- Brings the drive for the tool's rotation across the tilt axis of a robot wrist, from a bevel wheel to a mitre gear.
- Datum: wrist centre, distances outward along the tilt axis (mm).
- Inner end: bearing 10 × 22 × 6 at −23 to −17.
- Mitre gear: bore 12, from 12 to 26.5, keyway for a 4 × 4 × 12 key. A bearing sits on its hub; that inner ring ends at 26.5 and is 25 to 28.8 across. The outer ring must not be touched.
- Fixed collar round the shaft: bore 40, from 22 to 33.
- Bevel wheel: bore 20, from 34 to 42, with six M4 screws and two 4 mm dowels on a 31 circle.
- Outer end: bearing 17 × 30 × 7 at 42.5 to 49.5.
- Torque 18.4 Nm at peak, reversing. Greased.
- Quantity: 400 yearly.

Everything sits on one axis and has to run true to it, so the shaft is turned in one piece from C45, with a flange in the middle. No teeth or seals run on it, so it needs no hardening.

The flange is 39 mm across, which turns freely in the 40 mm collar and still surrounds the wheel's screws on their 31 mm circle. It has six M4 threads and two dowel holes. A 20 mm pilot beyond it centres the bevel wheel, and the 17 mm journal follows.

On the inner side a 28 mm step, 0.5 mm high, meets the mitre gear and its bearing's inner ring but stays off the outer one. The gear is pressed 0.03 mm tight on its 12 mm seat, so the key does not rock when torque reverses. Torsion there is 54 MPa before the keyway's notch effect. An 11.5 mm shank lets the gear slide on freely to its seat.

The part in build123d (millimetres):

```python
"""Cross shaft."""

import math
from build123d import *

LEAD = 0.5
TILT_BEARING = (17, 30, 7)
PILOT_BEARING = (10, 22, 6)
NECK_SEAL = (150, 180, 15)
OUTPUT_SEAL = (95, 120, 12)
TIGHT = 0.01
SMALL_GRIP = 0.03
SHIM = 0.5


def polar(radius, angle, centre=(0, 0)):
    return centre[0] + radius * math.cos(math.radians(angle)), centre[1] + radius * math.sin(math.radians(angle))


def ring(circle, count, first=0, centre=(0, 0)):
    return [polar(circle / 2, first + 360 * k / count, centre) for k in range(count)]


OUTPUT_PILOT = 90
HUB_PILOT = 142
LIP_LEADS, LIP_LEAD = {(NECK_SEAL[0], HUB_PILOT), (OUTPUT_SEAL[0], OUTPUT_PILOT)}, 20  # seal tracks of other shafts, with a cone leading up to each; this shaft has none
CROWN_SPAN = (34, 42)
CROWN_BORE = 20
CROWN_CIRCLE = 31
CROWN_SCREWS, CROWN_DOWELS = ring(CROWN_CIRCLE, 6, 30), ring(CROWN_CIRCLE, 2)
TILT_HALF = 26
CROSS_FLANGE = 39
MITRE_BORE = 12
MITRE_SPAN = (12, 26.5)
WRIST_KEY = (4, 4, 12)
ON_BASE = (Align.CENTER, Align.CENTER, Align.MIN)
DOWN = (0, 0, -1)
FORWARD = (1, 0, 0)
CUT = Mode.SUBTRACT


def outline(points, radius=0):
    clockwise = sum(a[0] * b[1] - a[1] * b[0] for a, b in zip(points, points[1:] + points[:1])) < 0
    with BuildSketch() as shape:
        Polygon(*(points[::-1] if clockwise else points), align=None)
        if radius:
            fillet(shape.vertices(), radius)
    return shape.face()


def level(spots, z):
    return [(x, y, z) for x, y, *_ in spots]


def hole(spots, way, d, depth, lead=0):
    with Locations(*[Plane(spot, z_dir=way).location for spot in spots]):
        Cylinder(d / 2, depth, align=ON_BASE, mode=CUT)
        if lead:
            Cone(d / 2 + lead, d / 2, lead, align=ON_BASE, mode=CUT)


def stepped(start, steps, inside=False):
    """(r, z) along steps of (diameter, end), with a lead-in on outer corners, save on short or shallow steps."""
    points, sign = [], 1 if inside else -1
    for k, (d, end) in enumerate(steps):
        begin = steps[k - 1][1] if k else start
        lead = [LEAD * (end - begin > 2 * LEAD and not (0 <= n < len(steps) and sign * (steps[n][0] - d) <= 3 * LEAD)) for n in (k - 1, k + 1)]
        cone = [(d - steps[n][0]) / 2 / math.tan(math.radians(LIP_LEAD)) if 0 <= n < len(steps) and (round(d), steps[n][0]) in LIP_LEADS else 0 for n in (k - 1, k + 1)]
        points += [(d / 2 + sign * lead[0], begin)] * bool(lead[0] and not cone[0]) + [(d / 2, begin + (cone[0] or lead[0]))]
        points += [(d / 2, end - (cone[1] or lead[1]))] + [(d / 2 + sign * lead[1], end)] * bool(lead[1] and not cone[1])
    return points


def turned(start, steps, bores=None):
    """A body of revolution about z; a bore of diameter 0 is solid."""
    inner = [(r if r > LEAD else 0, z) for r, z in stepped(start, bores, True)] if bores else [(0, start), (0, steps[-1][1])]
    revolve(Plane.XZ * outline(stepped(start, steps) + inner[::-1]), Axis.Z)


def key_depth(key):
    """How deep the key lies in its shaft."""
    return {3: 1.8, 4: 2.5, 6: 3.5, 7: 4}[key[1]]


def keyseat(key, d, middle):
    with BuildSketch(Plane.YZ.offset(d / 2 - key_depth(key))) as slot:
        with Locations((0, middle)):
            SlotOverall(key[2], key[0], rotation=90)
    extrude(slot.sketch, key[1], dir=FORWARD, mode=CUT)


TILT_SEAT = CROWN_SPAN[1] + SHIM  # where the outer end's bearing begins
CROSS_END, MITRE_MIDDLE, MITRE_SEAT = 3 - TILT_HALF, sum(MITRE_SPAN) / 2, MITRE_SPAN[1] + SHIM
CROWN_END = [(CROWN_BORE - TIGHT, TILT_SEAT), (TILT_BEARING[0] + TIGHT, TILT_SEAT + TILT_BEARING[2])]  # pilot and journal
CROSS_SHAFT_BLANK = (CROSS_END, [(PILOT_BEARING[0] + TIGHT, CROSS_END + PILOT_BEARING[2]), (11.5, MITRE_SPAN[0]), (MITRE_BORE + SMALL_GRIP, MITRE_SPAN[1]), (28, MITRE_SEAT), (CROSS_FLANGE, CROWN_SPAN[0]), *CROWN_END])

with BuildPart() as shaft:
    turned(*CROSS_SHAFT_BLANK)
    hole(level(CROWN_SCREWS, CROWN_SPAN[0]), DOWN, 4, CROWN_SPAN[0] - MITRE_SPAN[1])
    hole(level(CROWN_DOWELS, CROWN_SPAN[0]), DOWN, 4, 5)
    keyseat(WRIST_KEY, MITRE_BORE, MITRE_MIDDLE)

result = shaft.part
```
